Between the wheel openings of an indoor robot, a panel must close the lower flank below and beside a battery hatch.

Measured from the middle of the robot's length, plus to the right as seen from outside, and from the floor:
- The flank is flat. The panel runs from 40 mm up to 220 mm, where an inner ledge carries it.
- The end panels begin at ±460 mm.
- Wheel openings are centred there, 250 mm wide, up to 200 mm high, with 15 mm corners.
- The hatch door is 548 mm wide and reaches down to 89 mm. It sits flush in this panel, with a 1 mm gap.
- A bumper rail lies against the foot of the panel, with M5 threads at 0 and ±305 mm, 52.5 mm high. They are screwed from inside. Its 4 mm lead enters at +280 mm.
- Painted, and knocked now and then by feet and pallets.
- Two per robot, 200 a year.

The panel is flat and full of cut-outs, so it is a laser-cut blank of 2 mm DC01, welded into the shell and powder coated with it.

It is 920 x 180 mm. Half a wheel opening is cut from each end, which leaves a 20 mm strip above it and a short seam to the end panel. The hatch cut-out is 550 mm wide and starts at 88 mm, for the 1 mm gap round the door.

What remains is a sill 48 mm high under the hatch, hung from an upright 60 mm wide at each side. The uprights carry the sill to the ledge. The bumper's rail, screwed on at three points, also stiffens it against knocks.

The rail's screws get 5.5 mm holes. The outer two lie in the uprights, 30 mm from the wheel openings. A 10 mm hole at +280 mm passes the lead with room for its bend.

The part in CadQuery (millimetres):

```python
"""Side skirt, drawn flat as seen from outside: x from the middle of the robot's length, y up from the floor, outer face at z = 2."""

import cadquery as cq

GROUND_CLEARANCE = 40
SKIN = 2
SLOT_LOW = 220
HATCH_X = 275
HATCH_LOW = 88
HATCH_HIGH = 392
OPENING_X = 460
OPENING_LENGTH = 250
OPENING_TOP = 200
OPENING_R = 15
BUMPER_HIGH = 25
BUMPER_Z = GROUND_CLEARANCE + BUMPER_HIGH / 2
SIDE_BUMPER_SCREWS = (-305, 0, 305)
SIDE_LEAD_X = 280
CLEAR = {3: 3.4, 4: 4.5, 5: 5.5, 6: 6.6, 8: 9, 10: 11, 12: 13.5}


def make_side_skirt():
    openings = (
        cq.Workplane("XY")
        .pushPoints([(OPENING_X, 0), (-OPENING_X, 0)])
        .rect(OPENING_LENGTH, 2 * OPENING_TOP)
        .extrude(SKIN)
        .edges("|Z")
        .fillet(OPENING_R)
    )
    hatch = (
        cq.Workplane("XY", origin=(0, HATCH_LOW, 0))
        .box(2 * HATCH_X, HATCH_HIGH - HATCH_LOW, SKIN, centered=(True, False, False))
        .edges("|Z")
        .fillet(3)
    )
    return (
        cq.Workplane("XY", origin=(0, GROUND_CLEARANCE, 0))
        .box(2 * OPENING_X, SLOT_LOW - GROUND_CLEARANCE, SKIN, centered=(True, False, False))
        .cut(openings)
        .cut(hatch)
        .faces(">Z")
        .workplane(origin=(0, 0, SKIN))
        .pushPoints([(x, BUMPER_Z) for x in SIDE_BUMPER_SCREWS])
        .hole(CLEAR[5])
        .faces(">Z")
        .workplane(origin=(0, 0, SKIN))
        .pushPoints([(SIDE_LEAD_X, BUMPER_Z)])
        .hole(10)
    )


result = make_side_skirt()
```
